This section of a servo motor's body encloses the brake and the rear end winding, and brings the power leads out. From its front joint, the stator frame has a 102.07 mm bore with the stator pack 6 mm in; an 88 mm winding reaches 14 mm back, a 79 mm tube round the brake runs from 15 to 47 mm, and leads up to 2.8 mm thick pass outside that tube. The rear shield joins at 71 mm with a 99.97 x 6 mm spigot, four M5 tie screws pass at (54, 31) mm and its quarter turns, the neighbours are 124 mm square with 24 mm corner flutes, and on one side, 14 mm back and 12 mm below the axis, sits a connector with a 14 mm lead way and four M3 screws on a 19.8 mm square. Dust must stay out, the brake's 10.4 N m passes through, and 1,500 are needed a year.

An extrusion in 6063 gives the outline, the screw ways and the bore in one pass. The bore stays as extruded at 94 mm: 3 mm clear of the winding, and 7.5 mm outside the brake's tube, enough for the leads.

A 102.04 mm spigot is turned at the front, 0.03 mm under the frame's bore. It reaches 5.5 mm, so it stops short of the stator pack, and has a groove for an O-ring. The rear is bored 100 mm and 6.5 mm deep for the next spigot.

The connector sits on a flat side. The wall there is about 16 mm thick, so the M3 threads can end blind, 6.5 mm deep, and let no dust in. Only the 14 mm lead way breaks through, and the connector's own seal closes it.

The model, in FreeCAD:

```python
"""Brake housing. Holds the rear end winding, the brake and the power socket.

z = 0 is the front joint, +z runs to the rear and +y is up. Names that end in _X, and the first figure of POWER_AT,
are stations along the whole gear motor, on which the front joint lies at 323.
"""

import math
import FreeCAD as App
import Part
from FreeCAD import Vector


def pinwheel(u, v):
    return [(u, v), (-v, u), (-u, -v), (v, -u)]


LEAD_IN = 0.5
SWELL = 0.07  # by which the shrunk-in stator opens both ends of its frame
SPIGOT_SLIP = 0.03
PITCH = {3: 0.5, 4: 0.7, 5: 0.8, 6: 1, 8: 1.25, 10: 1.5, 16: 2}
BRAKE_HOUSING_X = 323
REAR_SHIELD_X = 394
FLANGE_SQUARE, BODY_SQUARE, FLUTE, FLUTE_R, SEAM = 126, 124, 24, 7, 1
SEAM_BAND, SEAM_SQUARE = 4, 122.5  # at the front of brake housing and rear shield
TIES = pinwheel(54, 31)
PROFILE_BORE, PROFILE_VOID = 94, 7
STATOR_D = 102
SPIGOT = 100
SPIGOT_LENGTH = 6
FRAME_REAR = STATOR_D + SWELL
SEAL_GROOVE, SEAL_GROOVE_DEPTH, SEAL_GROOVE_AT = 2, 1.15, 3  # for 1.5 mm cord
POWER_AT = (337, -12)
SOCKET_SCREW_PITCH = 19.8
SOCKET_WAY = 14
SOCKET_THREAD = 6.5
SOCKET_SCREWS = pinwheel(SOCKET_SCREW_PITCH / 2, SOCKET_SCREW_PITCH / 2)


def half_section(points):
    """The face to revolve about z, from (diameter, z) corners."""
    corners = [Vector(d / 2, 0, z) for d, z in points]
    return Part.Face(Part.makePolygon(corners + corners[:1]))


def seat(steps, lead=LEAD_IN):
    """(diameter, z) corners of a bore that narrows in steps of (diameter, depth) below z = 0, with a lead-in at each mouth."""
    points, start = [], 0
    for d, depth in steps:
        points += [(d + 2 * lead, -start), (d, -start - lead), (d, -depth)]
        start = depth
    return [p for p, last in zip(points, [None, *points]) if p != last]


def turned(points):
    """A body of revolution under an outline of (diameter, z) corners."""
    section = half_section([(0, points[0][1]), *points, *([(0, points[-1][1])] if points[-1][0] else [])])
    return section.revolve(Vector(0, 0, 0), Vector(0, 0, 1), 360)


def drill_point(d):
    return d / 2 / math.tan(math.radians(70))


def tap_drill(d):
    return round(d - PITCH[d] + 0.01, 1)


def drilled_depth(d, thread):
    return thread + 3 * PITCH[d]


def tapped(d, thread):
    """A blind metric thread over its core hole."""
    core, depth = tap_drill(d), drilled_depth(d, thread)
    return turned([(d, 0), (d, -thread), (core, -thread), (core, -depth), (0, -depth - drill_point(core))])


def groove(d0, d1, z, width):
    """A square groove between two diameters, from z on."""
    section = half_section([(d0, z), (d1, z), (d1, z + width), (d0, z + width)])
    return section.revolve(Vector(0, 0, 0), Vector(0, 0, 1), 360)


def motor_outline(length, square=BODY_SQUARE):
    """A square bar with a rounded flute in each corner."""
    s = square / 2
    a = s - FLUTE
    corners = [(s, -a), (s, a), (a, a), (a, s), (-a, s), (-a, a),
               (-s, a), (-s, -a), (-a, -a), (-a, -s), (a, -s), (a, -a), (s, -a)]
    bar = Part.Face(Part.makePolygon([Vector(x, y, 0) for x, y in corners])).extrude(Vector(0, 0, length))
    flutes = [e for e in bar.Edges
              if abs(e.CenterOfMass.z - length / 2) < 0.01
              and abs(abs(e.CenterOfMass.x) - a) < 0.01
              and abs(abs(e.CenterOfMass.y) - a) < 0.01]
    return bar.makeFillet(FLUTE_R, flutes)


def seam_band():
    """What is milled off round a motor piece's front end."""
    half = FLANGE_SQUARE / 2
    band = Part.makeBox(FLANGE_SQUARE, FLANGE_SQUARE, SEAM_BAND, Vector(-half, -half, 0))
    return band.cut(motor_outline(SEAM_BAND, SEAM_SQUARE))


def spigot(d, root, way):
    """Corners of a spigot that stands from z = root toward way."""
    tip = root + way * SPIGOT_LENGTH
    return [(d - SPIGOT_SLIP, root), (d - SPIGOT_SLIP, tip - way * LEAD_IN), (d - SPIGOT_SLIP - 2 * LEAD_IN, tip)]


def seal_groove(d, root, way):
    """(outside, floor, z, width) of the O-ring's groove in that spigot."""
    return d, d - 2 * SEAL_GROOVE_DEPTH, root + way * SEAL_GROOVE_AT - SEAL_GROOVE / 2, SEAL_GROOVE


BRAKE_HOUSING_LENGTH = REAR_SHIELD_X - BRAKE_HOUSING_X
PROFILE_VOIDS = TIES + [(v, u) for u, v in TIES]


def motor_profile(length):
    """The extruded section of stator frame and brake housing; the tie screws pass through four of its voids."""
    profile = motor_outline(length).cut(Part.makeCylinder(PROFILE_BORE / 2, length))
    return profile.cut([Part.makeCylinder(PROFILE_VOID / 2, length, Vector(x, y, 0)) for x, y in PROFILE_VOIDS])


def socket_face(y, height, z):
    """A socket's seat on a motor piece's -x side; y is its place along the model's x, height that along the model's y."""
    return App.Placement(Vector(y, height, z), App.Rotation(Vector(0, 1, 0), -90))


SOCKET_WAY_DEPTH = 25

housing = motor_profile(BRAKE_HOUSING_LENGTH)
rim = [e for e in housing.Edges
       if e.CenterOfMass.z > BRAKE_HOUSING_LENGTH - 0.01 and len(e.Vertexes) == 2]
housing = housing.makeChamfer(SEAM, rim)
housing = housing.cut(seam_band())

# the spigot stops short of the stator
front = turned([(FRAME_REAR - SPIGOT_SLIP, -LEAD_IN), *spigot(FRAME_REAR, 0, -1)[1:]])
front = front.translated(Vector(0, 0, LEAD_IN))
front = front.cut(Part.makeCylinder(PROFILE_BORE / 2, SPIGOT_LENGTH, Vector(0, 0, -SPIGOT_LENGTH)))
housing = housing.fuse(front)
housing = housing.cut(groove(*seal_groove(FRAME_REAR, LEAD_IN, -1)))

rear = turned(seat([(SPIGOT, SPIGOT_LENGTH + LEAD_IN)]))
housing = housing.cut(rear.translated(Vector(0, 0, BRAKE_HOUSING_LENGTH)))

socket = socket_face(-BODY_SQUARE / 2, POWER_AT[1], POWER_AT[0] - BRAKE_HOUSING_X).toMatrix()
way = Part.makeCylinder(SOCKET_WAY / 2, SOCKET_WAY_DEPTH, Vector(0, 0, -SOCKET_WAY_DEPTH))
housing = housing.cut(way.transformed(socket))
for x, y in SOCKET_SCREWS:
    screw = tapped(3, SOCKET_THREAD).translated(Vector(x, y, 0))
    housing = housing.cut(screw.transformed(socket))

result = housing
Part.show(result)
```
